The thumb linkage of a force feedback exoskeleton swings on this shaft, which also turns an angle sensor.

Measured along the axis from the hub's lower face:

- Nylon hub of the link, 10 mm outside, from 0 to 8.4. The shaft must turn with it; the hole is made to suit. Keep the nylon below 18 MPa.
- Fixed nylon bearings: 5.5 mm bore from −0.2 to −4.6, and 6.5 mm bore from 8.6 to 11.6.
- Sensor rotor from 11.85 to 13.75, with a 4 mm D bore whose flat is 1.5 mm from the axis. No lost motion and no side load are allowed here.
- A lid closes the space at 15.1.
- The shaft goes in from the sensor's end, after the hub is in place. The sensor follows.
- Load: 1 N m across the axis, in a grasp. Swing: 70 degrees, by hand.
- Indoor use, near skin. 50 a year.

Everything must enter through the 6.5 mm bearing, so the diameters step down toward the far end: journal 6.44, hub seat 6, stub 5.42 mm.

The seat fills most of that bore and leaves a shoulder of 0.22 mm. Over 8.4 mm of hub, 1 N m gives 1000 / (6 × 8.4² / 6) = 14 MPa in the nylon. A 3.5 mm seat would give 24 MPa, over the limit. The seat has a flat 2.75 mm from the axis and is pressed into a D hole; the journal's shoulder stops it against the hub. The two bearings share the moment at about 84 N each.

Beyond the journal the shaft is 4 mm thick. Its flat stands 1.54 mm from the axis, 0.04 more than the rotor's, for a push fit without play. The end tapers to find the rotor, and a 1 mm slot lets a screwdriver line up the flats.

It is turned from stainless 303, which cuts well and doesn't rust near skin. The flats are milled.

The model, in CadQuery:

```python
"""Thumb shaft."""

import cadquery as cq

PLAY = 0.2  # beside printed hubs
LEAD_IN = 0.3
# a stout shaft takes the grasp's moment across its axis, with 14 MPa in its hub
JOURNAL, SEAT, FLAT, STUB_BORE = 6.44, 6, 2.75, 5.5  # the hub's seat passes through the journal's bore without touching it
STUB_PLAY = 0.08
SHAFT_TAPER = 0.7
STUB_L = 3.4
SHANK_L = 14.5
END_SLOT_W, END_SLOT_DEPTH = 1, 0.6
POT_BORE = 4
POT_FLAT = 1.5
POT_GRIP = 0.04  # a shaft's flat stands this much higher than its rotor's: a light push fit, without lost motion
THUMB_WALL = 3  # between sensor and hub: of the thumb's root, which bears the grasp's moment
STOUT_HUB_T = 8.4
SENSOR_FLAT = POT_FLAT + POT_GRIP

stub, seat, length = STUB_L, STOUT_HUB_T, SHANK_L
r, journal_r, seat_r, stub_r = POT_BORE / 2, JOURNAL / 2, SEAT / 2, (STUB_BORE - STUB_PLAY) / 2
mouth = seat + PLAY + THUMB_WALL

shaft = (
    cq.Workplane("XZ")
    .polyline([
        (0, length), (r - SHAFT_TAPER, length), (r, length - SHAFT_TAPER),
        (r, mouth - LEAD_IN), (journal_r, mouth - LEAD_IN), (journal_r, seat),
        (seat_r, seat), (seat_r, LEAD_IN), (stub_r, 0),
        (stub_r, LEAD_IN - stub), (stub_r - LEAD_IN, -stub), (0, -stub),
    ])
    .close()
    .revolve(360, (0, 0), (0, 1))
)

for flat, bottom, top in ((FLAT, 0, seat), (SENSOR_FLAT, mouth, length)):
    shaft = shaft.cut(
        cq.Workplane("XY", origin=(flat, 0, bottom))
        .box(journal_r - flat, JOURNAL, top - bottom, centered=(False, True, False))
    )

shaft = shaft.cut(
    cq.Workplane("XY", origin=(0, 0, length - END_SLOT_DEPTH))
    .box(END_SLOT_W, POT_BORE, END_SLOT_DEPTH, centered=(True, True, False))
)

result = shaft
```
